The last joint of a robot has its motor inside the wrist and its reducer in front. One part must join motor, reducer and wrist, and keep the reducer's grease from the motor.

Datum: the motor's flange face, level with the wrist's front face; positive toward the tool.
- Motor: pilot 30 × 2.5 mm, four M3 screws on a 45 mm circle at 45°, put in from behind through a 5 mm flange. Its corners lie on 52 mm.
- Wrist: register bore 58 mm, 2.4 mm deep, with twelve M3 threads on a 64 mm circle at 30°, 45° and 60° in each quarter.
- Reducer: 70 mm outside, with a 56 mm recess 1.5 mm deep in its back. It has sixteen holes on the same 64 mm circle: the wrist's twelve, and four at 0°, 90°, 180° and 270°.
- The reducer's turning hub is 10 mm across and starts at +3. Its cam begins 4 mm ahead of the reducer's back.
- Drive peak 12 N m; payload 4 kg, 78 mm ahead.
- Motor and reducer are joined on the bench first.
- The rim is exposed to coolant. A zero mark is wanted. 600 a year.

Everything here depends on one axis, so register, seal seat and both pilots are turned in a single chucking, from 6061.

The body is a disc 70 mm across and 4 mm thick. A ring 2 mm deep enters the wrist's 58 mm bore; its inside is 53 mm, which clears the motor's corners. In front, a 56 mm step 1.2 mm high centres the reducer. Behind, a 30 mm bore takes the motor's pilot.

A boss in the middle holds a 10 × 17 × 3 lip seal on the reducer's hub. It ends at +7, 1 mm short of the cam.

The four motor threads go through 5.2 mm of metal, so an M3 × 10 under the 5 mm flange gets 5 mm of thread and doesn't stand out. Four more M3 threads hold the reducer on the bench. The other twelve holes are plain, so the long screws clamp reducer, adapter and wrist together and carry the load.

The rim has a small notch as zero mark, and the part is anodised black against coolant. Anodising doesn't close the seams, so both faces of the disc are bedded in flange sealant at assembly. The four motor threads open into the reducer's grease, so their screws go in with thread lock, which seals them.

CAD program (CadQuery, mm):

```python
"""J6 motor adapter."""

import math
import cadquery as cq


def circle_of(pcd, angles):
    """Spots on a bolt circle, at the angles listed."""
    return [(pcd / 2 * math.cos(math.radians(a)), pcd / 2 * math.sin(math.radians(a))) for a in angles]


LEAD_IN = 0.5
SLIP = 0.03
MARK_D = 3  # a notch on each side of a joint's seam; they line up at the axis's zero
CLEAR = {3: 3.4, 4: 4.5, 5: 5.5, 8: 9}
MOTOR_CORNER, MOTOR_PILOT, MOTOR_PCD, MOTOR_SCREW = 52, 30, 45, 3
MOTOR_ANGLES = (45, 135, 225, 315)
MOTOR_SHOULDER = 3
LONG_ANGLES, SHORT_ANGLES = tuple(q + a for q in range(0, 360, 90) for a in (30, 45, 60)), (0, 90, 180, 270)
HAT_OD, HAT_PCD, HAT_SCREW = 70, 64, 3
HAT_RECESS = 56
WRIST_INPUT_SEAL = (10, 17, 3)
ADAPTER_T = 4
REGISTER_D, REGISTER_DEPTH = 58, 2  # centres the J6 drive in the wrist


def turned(section):
    """A body of revolution about z from its half section of (diameter, z)."""
    return cq.Workplane("XZ").polyline([(d / 2, z) for d, z in section]).close().revolve(360, (0, 0, 0), (0, 1, 0))


J6_MARK = 15  # degrees past the screw hole at 90°, midway to the next one
J6_SEAL_TOP = MOTOR_SHOULDER + WRIST_INPUT_SEAL[2]  # a lip seal on the wave generator's hub keeps the grease from the motor
ADAPTER_SECTION = [
    (MOTOR_PILOT + 1, 0),
    (MOTOR_CORNER + 1, 0),
    (MOTOR_CORNER + 1, -REGISTER_DEPTH),
    (REGISTER_D - 0.6, -REGISTER_DEPTH),
    (REGISTER_D - SLIP, 0.3 - REGISTER_DEPTH),
    (REGISTER_D - SLIP, 0),
    (HAT_OD, 0),
    (HAT_OD, ADAPTER_T),
    (HAT_RECESS - SLIP, ADAPTER_T),
    (HAT_RECESS - SLIP, ADAPTER_T + 0.9),
    (HAT_RECESS - 0.6, ADAPTER_T + 1.2),
    (WRIST_INPUT_SEAL[1] + 10, ADAPTER_T + 1.2),
    (WRIST_INPUT_SEAL[1] + 6, J6_SEAL_TOP + 1),
    (WRIST_INPUT_SEAL[0] + 3, J6_SEAL_TOP + 1),
    (WRIST_INPUT_SEAL[0] + 3, J6_SEAL_TOP),
    (WRIST_INPUT_SEAL[1], J6_SEAL_TOP),
    (WRIST_INPUT_SEAL[1], MOTOR_SHOULDER),
    (WRIST_INPUT_SEAL[1] + 0.6, MOTOR_SHOULDER - 0.3),
    (MOTOR_PILOT, MOTOR_SHOULDER - 0.3),
    (MOTOR_PILOT, LEAD_IN),
]


def drilled(spots, d, depth):
    """Round cutters that go up from z = 0."""
    return cq.Workplane("XY").pushPoints(spots).circle(d / 2).extrude(depth)


result = (
    turned(ADAPTER_SECTION)
    # long screws
    .cut(drilled(circle_of(HAT_PCD, LONG_ANGLES), CLEAR[HAT_SCREW], ADAPTER_T + 0.1))
    # short screws
    .cut(drilled(circle_of(HAT_PCD, SHORT_ANGLES), HAT_SCREW, ADAPTER_T + 0.1))
    # motor screws
    .cut(drilled(circle_of(MOTOR_PCD, MOTOR_ANGLES), MOTOR_SCREW, ADAPTER_T + 1.3))
    # zero mark of J6
    .cut(drilled(circle_of(HAT_OD + 0.6, [J6_MARK + 90]), MARK_D, 1.5))
)
```
